- Where the shaft enters a rinse bowl, a lip seal keeps the water in. It needs a cover that holds it in its seat and shields the lip from spray.
- Datum: shaft axis and front face of the drive flange. The seal, 62 mm across, sits flush with that face. Its open side, 56 mm across and 5 mm deep, points forward into the bowl.
- The flange has four M3 threads on a 74 mm circle, at 45° to the vertical.
- The shaft is 40 mm across here and turns at up to 1,800 rpm. A 48 mm hub on it ends 5 mm ahead of the datum.
- The axis falls 10° to the rear, so water collects here; it must run out again.
- Ultrapure water, and nitrogen at up to 95 °C; no rust, no particles.
- 200 needed yearly.

This cover has to keep spray off the lip, yet let out the water that still gets in. It is a flat disc of 316L, turned, drilled, notched with a cutter and electropolished.

- **Thickness:** 3 mm. Of the 5 mm between flange and hub, 2 mm stay free for the turning hub.
- **Bore:** 41 mm, a gap of 0.5 mm round the shaft. Little spray passes it, and nothing rubs.
- **Notch:** 4 mm wide, from the bore down to 28 mm below the axis. That is the lowest point of the seal's 56 mm open side, so water drains there. Behind the notch's front edge the slope holds back at most (5 + 3) × tan 10° = 1.4 mm.
- **Outside:** 86 mm. The disc covers the seal's rim all round and leaves 43 - 37 - 1.7 = 4.3 mm outside the 3.4 mm screw holes.

The part in build123d (millimetres):

```python
"""Seal retainer. Its narrow gap shields the lip from the bowl; the notch lets the water out."""

from math import cos, radians, sin
from build123d import *

UP = (0, 0, 1)


def polar(r, angle, x=0, y=0):
    return x + r * cos(radians(angle)), y + r * sin(radians(angle))


def circle_of(n, d, start=0):
    return [polar(d / 2, start + 360 * i / n) for i in range(n)]


CLEAR = {3: 3.4, 4: 4.5, 5: 5.5, 6: 6.6, 8: 9}
SEAL_LAND = 40
BEARING = 62
RETAINER_SCREWS = circle_of(4, 74, 45)
RETAINER_T = 3
RETAINER_GAP = 0.5


def block(w, h, z0, z1, places=((0, 0),), radius=0, mode=Mode.ADD):
    with BuildSketch(Plane.XY.offset(z0)) as s:
        with Locations(*places):
            RectangleRounded(w, h, radius) if radius else Rectangle(w, h)
    extrude(s.sketch, z1 - z0, dir=UP, mode=mode)


def slab(x0, x1, y0, y1, z0, z1, radius=0, mode=Mode.ADD):
    block(x1 - x0, y1 - y0, *sorted((z0, z1)), [((x0 + x1) / 2, (y0 + y1) / 2)], radius, mode)


def boss(d, z0, z1, places=((0, 0),), mode=Mode.ADD):
    with Locations(*[(x, y, (z0 + z1) / 2) for x, y in places]):
        Cylinder(d / 2, abs(z1 - z0), mode=mode)


def bore(d, z0, z1, places=((0, 0),)):
    boss(d, z0, z1, places, Mode.SUBTRACT)


with BuildPart() as p:
    boss(86, 0, RETAINER_T)
    bore(SEAL_LAND + 2 * RETAINER_GAP, 0, RETAINER_T)
    slab(-2, 2, 3 - BEARING / 2, 0, 0, RETAINER_T, 1.5, Mode.SUBTRACT)
    bore(CLEAR[3], 0, RETAINER_T, RETAINER_SCREWS)

result = p.part
```
